This link turns with a robot's forearm roll joint and carries the wrist. Take the wrist centre as zero; the joint lies behind it, at negative distances.

- Gear: Ø70, from −138.5. Its output, Ø50, ends at −115 with eight M3 threads on Ø44. Cover the gear from −142 on.
- Motor shaft: Ø18, reaching to −109.5 inside a lip seal, Ø24 × 3, at −112 to −109. Next comes a bush, Ø16 × 5, round a fixed cable tube. The 9 mm harness goes on forward.
- Wrist casting: begins at −60, 72 mm square, with a Ø60 recess 3.5 deep and four M5 threads 29 mm off both centre lines. Their screws must come from behind.
- Gripper socket: M20 × 1.5, on the front side at −88.

The drive gives 30 N m, and a crash bends the link with 85 N m. Expect coolant. Make 300 a year.

Nearly every surface is round about one axis, so I turn the sleeve from 6061 bar and mill only the flange, holes and port.

A thin skirt, Ø74 outside and Ø70.8 inside, turns round the gear without touching its fixed outer ring. Ahead of the gear the outside narrows to Ø70. A 14 mm web centres on the Ø50 output and takes eight M3 × 20 screws, which leaves them 6 mm of thread in the gear. The same web holds the seal and the bush, and the cables pass through a Ø14 hole. Grease stays behind the web only if its face on the output is set in flange sealant, which also keeps coolant out of the eight screw holes.

Forward of the web the bore opens to Ø54. The 8 mm wall is there for the socket: a flat 3 mm deep seats it, and 5 mm remains for the M20 thread.

The front flange is 8 mm thick and 72 mm square, like the casting, so its corners stand well out past the Ø70 body. The M5 heads sit there with nearly 2 mm to the body. A 3 mm spigot centres the wrist. Bare faces and the spigot's 0.04 mm of play would let coolant through to the cables, so the flange's face gets the same sealant before the wrist goes on, in an unbroken ring between spigot and screw holes. Whoever takes the wrist off must clean both faces and seal them afresh.

The part in build123d (millimetres):

```python
"""Roll sleeve."""

import math
from typing import NamedTuple
from build123d import *

FOREARM = 640
FIT = 0.04  # off a spigot that centres in an H7 seat
LEAD = 0.5  # lead-in chamfer
BREAK = 0.3
CAST_BREAK = 0.5  # where a cut face meets the cast skin within reach of a hand
SEAM = 1  # between links that turn on each other; this joint has half of it
PITCH = {2.5: 0.45, 3: 0.5, 4: 0.7, 5: 0.8, 6: 1, 8: 1.25, 10: 1.5, 20: 1.5}
CLEARANCE = {2.5: 2.9, 3: 3.4, 4: 4.5, 5: 5.5, 6: 6.6, 8: 9}
COUNTERBORE = {2.5: 5, 3: 6, 4: 8, 5: 10, 6: 11, 8: 14}
LUG_REACH = 2
MARK_D, MARK_L = 3, 5  # zero marks: with an axis at 0, one pin lies in the flutes on both sides of its seam
TRACK_CORNER = 4


class Round(float):
    """A radius at a corner of a section, where a plain number is a chamfer."""


class Seat(NamedTuple):
    """A round recess, bored from a face."""

    face: Plane
    d: float
    depth: float
    lead: float = LEAD


class Spigot(NamedTuple):
    """A round step, left standing in a face that is `outer` across."""

    face: Plane
    d: float
    depth: float
    outer: float
    lead: float = LEAD


class Rim(NamedTuple):
    """The broken edge round the face of a drum or boss."""

    face: Plane
    d: float
    lead: float = CAST_BREAK


class Holes(NamedTuple):
    """Like holes in a face: drilled, tapped, reamed or countersunk; `sink` is the depth of a counterbore, and `lead` a chamfer at the mouth."""

    face: Plane
    spots: list
    d: float
    depth: float
    kind: str = "drilled"
    sink_d: float = 0
    sink: float = 0
    lead: float = 0


class Track(NamedTuple):
    """A groove along an arc between two radii, `half` degrees to each side of its middle."""

    face: Plane
    inner: float
    outer: float
    depth: float
    middle: float
    half: float
    corner: float = TRACK_CORNER


class Plug(NamedTuple):
    """A keyed plug with a latch; wide and high are those of its socket."""

    wide: float
    high: float
    rating: str


def top(z):
    return Plane((0, 0, z), x_dir=(1, 0, 0), z_dir=(0, 0, 1))


def under(z):
    return Plane((0, 0, z), x_dir=(1, 0, 0), z_dir=(0, 0, -1))


def front(y, z=0):
    return Plane((0, y, z), x_dir=(1, 0, 0), z_dir=(0, -1, 0))


def polar(radius, angle):
    return radius * math.cos(math.radians(angle)), radius * math.sin(math.radians(angle))


def ring(circle, count, phase=0):
    return [polar(circle / 2, phase + 360 * k / count) for k in range(count)]


def corners(wide, high):
    return [(x * wide / 2, y * high / 2) for x, y in ((1, 1), (-1, 1), (-1, -1), (1, -1))]


def tapped(face, spots, m, depth, lead=0):
    return Holes(face, spots, m, depth, "tapped", lead=lead)


def clear(face, spots, m, depth, sink=0, lead=0):
    return Holes(face, spots, CLEARANCE[m], depth, "drilled", COUNTERBORE[m] if sink else 0, sink, lead)


def zero_mark(face, d, angle, length=MARK_L):
    return Holes(face, [polar(d / 2, angle)], MARK_D, length)


def tap_drill(holes):
    """Diameter and depth of the hole under a thread."""
    return holes.d - PITCH[holes.d], holes.depth + 2 * PITCH[holes.d]


CORE = {0.14: 0.95, 0.34: 1.25, 0.75: 1.7, 1: 1.9}  # diameter over the insulation, by mm2
DATA_PAIR = 2.8
PACKING = 0.7
PAIR = (CORE[0.14],) * 2  # of a brake, a thermal protector, an encoder's supply or its backup
ENCODER_CORES = (DATA_PAIR, *PAIR, *PAIR)


def winding_cores(mm2, earthed=True):
    """Three phases, earth, and the thermal protector's pair."""
    return (CORE[mm2],) * (3 + earthed) + PAIR


def bundle(cores, sleeve=0):
    """The diameter that those cores lay up to, to the next half millimetre."""
    return math.ceil(2 * (math.sqrt(sum(d * d for d in cores) / PACKING) + sleeve)) / 2


SMALL_WINDING = winding_cores(0.34)
PAIR_D = bundle(PAIR)
ENCODER_LEAD = bundle(ENCODER_CORES)


class Reducer(NamedTuple):
    """A hat-type strain-wave unit with its crossed roller bearing. Its brim lies on z = 0, its output faces +z."""

    name: str
    size: int
    ratio: int
    d: float
    high: float
    brim: float
    pilot: float  # the recess in the brim
    cord: float  # of the O-ring, in a groove of its own outside that pilot
    m: float
    circle: float
    screws: int
    screw_l: float
    out_d: float
    out_h: float
    out_circle: float
    out_screws: int
    mesh: float  # pitch circle of the teeth
    race: float  # pitch circle of the rollers
    flange: float  # thickness of the motor's flange under the brim
    grams: tuple  # flexspline, outer ring, circular spline, wave generator

    @property
    def ring_top(self):
        return self.high - self.out_h - 1

    @property
    def o_ring(self):
        return self.pilot + 2

    @property
    def spots(self):
        return ring(self.circle, self.screws, 180 / self.screws)

    @property
    def out_spots(self):
        return ring(self.out_circle, self.out_screws, 180 / self.out_screws)

    @property
    def clamp_holes(self):
        return clear(top(self.ring_top), self.spots, self.m, self.ring_top)

    @property
    def flange_holes(self):
        return clear(top(0), self.spots, self.m, self.flange)

    @property
    def out_holes(self):
        return tapped(top(self.high), self.out_spots, self.m, min(self.out_h + 1, 2.5 * self.m))

    def threads_in(self, face):
        """The tapped holes of the link that carries the unit."""
        return tapped(face, self.spots, self.m, self.screw_l - self.ring_top - self.flange + 2 * PITCH[self.m])


SIZE_17 = Reducer("Pitch", 17, 80, d=80, high=26.5, brim=4.5, pilot=64, cord=1, m=3, circle=74, screws=12, screw_l=25,
                  out_d=60, out_h=10, out_circle=54, out_screws=12, mesh=44, race=60, flange=4, grams=(55, 200, 245, 70))
SIZE_14 = Reducer("Roll", 14, 80, d=70, high=23.5, brim=4.5, pilot=52, cord=1, m=3, circle=64, screws=8, screw_l=30,
                  out_d=50, out_h=7, out_circle=44, out_screws=8, mesh=36, race=50, flange=4, grams=(50, 175, 140, 45))


class Motor(NamedTuple):
    """A frameless AC servo on a hollow shaft, with brake and encoder. It hangs from z = 0 toward -z.
    The rear bearing is held both ways by both rings, and takes the wave generator's thrust; the front one floats on a wave washer."""

    name: str
    watts: int
    case: float
    stator: float
    air_gap: float  # bore of the stator
    stack: float
    coil: float  # how far the winding stands out of the stack
    bearing: tuple  # number, bore, outside, width
    washer: tuple  # the wave washer's strip, and its height when free
    seal: tuple  # outside, width
    rotor_seat: float
    collar: float
    hub: float  # the shaft under wave generator, brake and encoder
    hub_z: float  # where the wave generator begins
    hollow: float
    key: tuple  # side, length
    clip: tuple  # flat-wire ring SW on the shaft: groove, thickness, outside
    bore_clip: tuple  # flat-wire ring SB in the end shield: groove, thickness, inside
    web: float  # of the end shield, behind the rear bearing
    shield_screw: tuple  # circle, thread, length
    shield_sink: float  # where the brake covers these screws
    brake_d: float
    brake_l: float
    disc: float  # the brake's friction disc
    pilot: float  # centres the brake in the end shield; the encoder's room is as wide
    brake_screw: tuple  # circle, thread, length
    winding: tuple  # its cores
    lead_d: float  # their way through the end shield
    lead_r: float
    notch: tuple  # in the rim of brake and encoder, for the leads: width, radius of its floor
    well: float  # a pocket in the end shield, in which the cores cross to that notch and the earth screw lies
    plug: Plug  # of winding, brake and earth
    tube: tuple  # guard tube: outside, wall
    tube_bush: tuple  # outside, length: guides the tube's end in the link that turns
    tip_seal: tuple  # outside, width: shuts the reducer's grease in on the output side
    tip: float  # where that seal begins

    @property
    def wall(self):
        return FRONT_WEB + WAVE_WASHER + self.bearing[3]

    @property
    def stack_z(self):
        return -(self.wall + COIL_AIR + self.coil)

    @property
    def shield_z(self):
        return self.stack_z - self.stack - self.coil - COIL_AIR - 0.5

    @property
    def bearing_z(self):
        """Inner face of the rear bearing."""
        return self.shield_z - 3.5

    @property
    def back(self):
        return self.shield_z - SHIELD_SPIGOT

    @property
    def brake_z(self):
        return self.bearing_z - self.bearing[3] - self.web

    @property
    def shield(self):
        return self.back - self.brake_z

    @property
    def encoder_z(self):
        return self.brake_z - self.brake_l

    @property
    def ring_z(self):
        """The code ring's face that is read; its other face bears on the brake's hub."""
        return self.encoder_z - RING_GAP - RING_T

    @property
    def end(self):
        return self.encoder_z - ENCODER_L

    @property
    def hub_top(self):
        return self.tip - 6

    @property
    def leads(self):
        """The diameters of the leads of winding, brake and encoder."""
        return bundle(self.winding), PAIR_D, ENCODER_LEAD

    @property
    def bush_z(self):
        return self.tip + self.tip_seal[1]

    @property
    def tube_way(self):
        return self.tube[0] + 1

    @property
    def tube_bore(self):
        return self.tube[0] - 2 * self.tube[1]

    @property
    def tube_ends(self):
        return self.end + ENCODER_WALL - TUBE_SEAT, self.bush_z + self.tube_bush[1] - TUBE_LIP - 0.5

    @property
    def key_heights(self):
        return (self.hub_z + self.hub_top) / 2, self.brake_z - self.brake_l / 2

    @property
    def well_z(self):
        return self.brake_z + self.well

    @property
    def well_track(self):
        return Track(under(self.brake_z), self.lead_r - self.lead_d / 2 - LEAD, self.case / 2 + TRACK_CORNER + LEAD, self.well, -90, WELL_HALF)

    @property
    def sockets(self):
        """Of the motor's plug and the encoder's, on the encoder's back."""
        return [Rot(0, 0, angle) * Pos(0, self.brake_d / 2 - SOCKET_INSET, self.end) * Rot(0, 180, 0) for angle in (0, 120)]

    @property
    def shield_threads(self):
        circle, m, length = self.shield_screw
        return tapped(under(self.back), ring(circle, 4, 45), m, length - self.shield + self.shield_sink + 2 * PITCH[m])

    @property
    def shield_holes(self):
        circle, m, _ = self.shield_screw
        return clear(under(self.brake_z), ring(circle, 4, 45), m, self.shield, self.shield_sink)

    @property
    def earth_screw(self):
        return self.shield_screw[1], 2 * self.shield_screw[1]

    @property
    def earth_barrel(self):
        """Where the lug's barrel stands: beside the winding's lead, in line with the notch."""
        return -self.notch[0] / 3, self.shield_screw[0] / 2

    @property
    def earth_thread(self):
        (x, r), m = self.earth_barrel, self.shield_screw[1]
        return tapped(under(self.well_z), [polar(r, math.degrees((x - LUG_REACH * m) / r) - 90)], m, self.shield - self.well + 2 * PITCH[m])

    @property
    def brake_threads(self):
        circle, m, length = self.brake_screw
        return tapped(under(self.brake_z), ring(circle, 3, 90), m, length - self.brake_l - ENCODER_L + 2 * PITCH[m])

    @property
    def brake_holes(self):
        circle, m, _ = self.brake_screw
        return clear(under(self.end), ring(circle, 3, 90), m, self.brake_l + ENCODER_L)

    @property
    def lead_hole(self):
        return Holes(under(self.well_z), [(0, -self.lead_r)], self.lead_d, self.shield_z - self.well_z)


SMALL_PLUG = Plug(14.5, 9.5, "8 poles, 250 V 5 A")
SOCKET_INSET = 7.5
SMALL = Motor("Small", 100, case=57, stator=42, air_gap=28, stack=28, coil=4, bearing=(6704, 20, 27, 4), washer=(0.3, 2.2), seal=(26, 4),
              rotor_seat=22, collar=24, hub=18, hub_z=6, hollow=14, key=(2, 6), clip=(17, 1.2, 20.5), bore_clip=(28, 1.2, 24.5),
              web=8, shield_screw=(49, 2.5, 12), shield_sink=5, brake_d=56, brake_l=14, disc=44, pilot=36, brake_screw=(50, 2.5, 30),
              winding=SMALL_WINDING, lead_d=5, lead_r=17.5, notch=(8, 23.5), well=6, plug=SMALL_PLUG,
              tube=(13, 0.5), tube_bush=(16, 5), tip_seal=(24, 3), tip=SIZE_17.high)
FRONT_WEB = 2.5
SHIELD_SPIGOT = 4.5
WELL_HALF = 28
WAVE_WASHER = 1.5
COIL_AIR = 2
ENCODER_L, ENCODER_WALL, RING_T, RING_GAP = 11, 2.5, 3, 1  # the code ring runs that gap from the brake and from its board
TUBE_SEAT = 6
TUBE_LIP = 1.5
RECESS = 3  # height of the front spigot; the face round it gets flange sealant, inside the screw holes
FORE_TUBE_D = 70
ROLL_OUT_Z = -115  # where the gear's output ends
ROLL_BRIM_Z = ROLL_OUT_Z - SIZE_14.high
END_RING_Z = FOREARM + ROLL_BRIM_Z - SIZE_14.flange
SKIRT_D, SKIRT_PLAY, SKIRT_TAPER = 74, 0.8, 12  # the sleeve swells by 2 a side over the gear
BLOCK, BLOCK_CORNER_D, BLOCK_Z, BLOCK_FLANGE = 72, 93, -60, 8
BLOCK_SPOTS = corners(58, 58)
SMALL_RECESS, SLEEVE_WEB, SLEEVE_BORE = 2, 14, 54
SLEEVE_LOW = END_RING_Z - FOREARM + SEAM / 2
SLEEVE_MARK = zero_mark(under(SLEEVE_LOW), SKIRT_D + 1, -90)
BLOCK_SEAT = Seat(under(BLOCK_Z), 60, RECESS + LEAD)
SLEEVE_HOLES = clear(top(ROLL_OUT_Z + SLEEVE_WEB), SIZE_14.out_spots, SIZE_14.m, SLEEVE_WEB)
BLOCK_HOLES = clear(under(BLOCK_Z - BLOCK_FLANGE), BLOCK_SPOTS, 5, BLOCK_FLANGE)
PORT_Z = -88
PORT_FACE = Seat(front(-FORE_TUBE_D / 2, PORT_Z), 28, 3, 0)
PORT_THREAD = tapped(PORT_FACE.face.offset(-PORT_FACE.depth), [(0, 0)], 20, 10)  # M20 x 1.5
ON = (Align.CENTER, Align.CENTER, Align.MIN)
INTO = (Align.CENTER, Align.CENTER, Align.MAX)


def section(points, plane=Plane.XZ):
    """Half the section of a round body, from its corners: (diameter, height), and a chamfer or a Round."""
    with BuildSketch(plane) as sketch:
        Polygon(*[(d / 2, height) for d, height, *_ in points], align=None)
        for d, height, *edge in points:
            if edge:
                corner = sketch.vertices().sort_by_distance((d / 2, height, 0))[0]
                (fillet if isinstance(edge[0], Round) else chamfer)(corner, edge[0])
    return sketch.sketch


def about_z(points, mode=Mode.ADD):
    revolve(section(points), Axis.Z, mode=mode)


def turned(outside, inside):
    """Revolves a piece from its two contours, each from the low end to the high one."""
    about_z([*outside, *inside[::-1]])


def sector(face, inner, outer, middle, half, corner=0):
    """A piece of a ring, as a sketch."""
    with BuildSketch(face) as sketch:
        with BuildLine():
            low, high = CenterArc((0, 0), inner, middle - half, 2 * half), CenterArc((0, 0), outer, middle - half, 2 * half)
            Line(low @ 0, high @ 0)
            Line(low @ 1, high @ 1)
        make_face()
        if corner:
            fillet(sketch.vertices(), corner)
    return sketch.sketch


def track_outline(t):
    return sector(t.face, t.inner, t.outer, t.middle, t.half, t.corner)


def machine(*features):
    """Cuts seats, spigots, rims, tracks and holes out of the piece that is being built."""
    for f in features:
        if isinstance(f, Track):
            extrude(track_outline(f), amount=f.depth, dir=-f.face.z_dir, mode=Mode.SUBTRACT)
            continue
        with Locations(f.face):
            if isinstance(f, Seat):
                Cylinder(f.d / 2, f.depth, align=INTO, mode=Mode.SUBTRACT)
                if f.lead:
                    Cone(f.d / 2, f.d / 2 + f.lead, f.lead, align=INTO, mode=Mode.SUBTRACT)
            elif isinstance(f, Spigot):
                with BuildPart(mode=Mode.PRIVATE) as waste:
                    about_z([(f.d - 2 * f.lead, 0), (f.outer + 8, 0), (f.outer + 8, -f.depth), (f.d, -f.depth), (f.d, -f.lead)])
                add(waste.part, mode=Mode.SUBTRACT)
            elif isinstance(f, Rim):
                with BuildPart(mode=Mode.PRIVATE) as waste:
                    about_z([(f.d - 2 * f.lead, 0), (f.d + 2, 0), (f.d + 2, -f.lead - 1)])
                add(waste.part, mode=Mode.SUBTRACT)
            else:
                with Locations(*f.spots):
                    Cylinder(f.d / 2, f.depth, align=INTO, mode=Mode.SUBTRACT)
                    if f.kind == "tapped":
                        Cylinder(tap_drill(f)[0] / 2, tap_drill(f)[1], align=INTO, mode=Mode.SUBTRACT)
                    elif f.kind == "countersunk":
                        with Locations((0, 0, 1 - f.sink_d / 2)):
                            Cone(1, f.sink_d / 2 + 3, f.sink_d / 2 + 2, align=ON, mode=Mode.SUBTRACT)
                    elif f.sink:
                        Cylinder(f.sink_d / 2, f.sink, align=INTO, mode=Mode.SUBTRACT)
                    if f.lead:
                        mouth = (f.sink_d or f.d) / 2
                        Cone(mouth, mouth + f.lead, f.lead, align=INTO, mode=Mode.SUBTRACT)


def tube_bores(motor, z):
    """From the height at which the tip seal begins: the seats of tip seal and tube bush, and the start of the cable way."""
    seal_z, (bush_d, bush_l) = z + motor.tip_seal[1], motor.tube_bush
    return [(motor.tip_seal[0], seal_z), (bush_d, seal_z, BREAK), (bush_d, seal_z + bush_l), (motor.tube_way, seal_z + bush_l)]


def roll_sleeve_contours():
    high, flange_z, skirt, spigot = BLOCK_Z + RECESS, BLOCK_Z - BLOCK_FLANGE, SIZE_14.d + SKIRT_PLAY, BLOCK_SEAT.d - FIT
    mouth_z, web_z = ROLL_OUT_Z - SMALL_RECESS, ROLL_OUT_Z + SLEEVE_WEB
    outside = [(SKIRT_D, SLEEVE_LOW, BREAK), (SKIRT_D, ROLL_OUT_Z), (FORE_TUBE_D, ROLL_OUT_Z + SKIRT_TAPER), (FORE_TUBE_D, flange_z, Round(1)),
               (BLOCK_CORNER_D, flange_z, LEAD), (BLOCK_CORNER_D, BLOCK_Z, LEAD), (spigot, BLOCK_Z), (spigot, high, LEAD)]
    inside = [(skirt, SLEEVE_LOW, BREAK), (skirt, mouth_z), (SIZE_14.out_d, mouth_z, BREAK), (SIZE_14.out_d, ROLL_OUT_Z), (SMALL.tip_seal[0], ROLL_OUT_Z, BREAK),
              *tube_bores(SMALL, ROLL_BRIM_Z + SMALL.tip), (SMALL.tube_way, web_z, 1), (SLEEVE_BORE, web_z), (SLEEVE_BORE, high, LEAD)]
    return outside, inside


with BuildPart() as piece:
    turned(*roll_sleeve_contours())
    with BuildSketch(top(BLOCK_Z)):
        Circle(BLOCK_CORNER_D)
        Rectangle(BLOCK, BLOCK, mode=Mode.SUBTRACT)
    extrude(amount=-BLOCK_FLANGE, mode=Mode.SUBTRACT)
    machine(SLEEVE_HOLES, SLEEVE_MARK, BLOCK_HOLES, PORT_FACE, PORT_THREAD)

result = piece.part
```
